On the side of a press unit a small box holds the circuit board that trims the load cell. Its lid stands out furthest on that side, where sleeves and cables brush past.

- Box: 46 x 36 mm, corners R2, open toward the lid. Its end walls are 6 mm thick, its long walls 2 mm.
- Screws: M3 x 16, pan heads 5.6 mm wide, into threads 7 mm deep on the long centre line, 20 mm to each side of the middle. At least 4 mm of thread must engage.
- The board's thin leads loop up to 4 mm above the box's rim, within 10 mm of the long centre line and 8 mm of the middle lengthwise.
- The lid may stand 13 mm high.
- Indoors, some oil; no load but knocks.
- One per unit, 300 a year.

Sleeves and cables should slide off, so both long edges are bevelled by 9 mm at 45°. That leaves a flat 18 mm wide on top, on which the two screw heads sit square.

The lid is milled from 6061 and painted, 46 x 36 mm like the box and 11 mm high. With screws 16 mm long, 5 mm reaches into the box's threads.

Underneath, a hollow of 34 x 23 mm, 5.5 mm deep, gives the looped leads 1.5 mm to spare. It is narrower than the box's own room because of the bevels: at 23 mm, about 2.1 mm of metal remains between hollow and slope. Lengthwise it stops 6 mm short of each end, which leaves solid metal round the 3.4 mm screw holes. The joint has no gasket, so it isn't tight against oil.

CAD program (build123d, mm):

```python
"""Junction lid. The leads turn over the board in its hollow."""

import math
from build123d import *

CLEAR = {2.5: 2.9, 3: 3.4, 4: 4.5, 5: 5.5, 8: 9}
JUNCTION_H = 36
JUNCTION_LID_T = 11
JUNCTION_BEVEL = 9
JUNCTION_L, JUNCTION_R, LID_ROOM_W, LID_ROOM_DEEP = 46, 2, 23, 5.5
JUNCTION_END = 6
POCKET_R = 4.2


def on_circle(d, angles):
    return [(d / 2 * math.cos(math.radians(a)), d / 2 * math.sin(math.radians(a))) for a in angles]


JUNCTION_LID_SCREWS = on_circle(JUNCTION_L - JUNCTION_END, (180, 0))

with BuildPart() as lid:
    with BuildSketch(Plane.YZ) as gable:
        Rectangle(JUNCTION_H, JUNCTION_LID_T, align=(Align.CENTER, Align.MIN))
        chamfer(gable.vertices().group_by(Axis.Y)[-1], JUNCTION_BEVEL)
    extrude(amount=JUNCTION_L / 2, both=True)
    with BuildSketch():
        RectangleRounded(JUNCTION_L, JUNCTION_H, JUNCTION_R)
        with Locations(*JUNCTION_LID_SCREWS):
            Circle(CLEAR[3] / 2, mode=Mode.SUBTRACT)
    extrude(amount=JUNCTION_LID_T, mode=Mode.INTERSECT)
    with BuildSketch():
        RectangleRounded(JUNCTION_L - 2 * JUNCTION_END, LID_ROOM_W, POCKET_R)
    extrude(amount=LID_ROOM_DEEP, mode=Mode.SUBTRACT)

result = lid.part
```
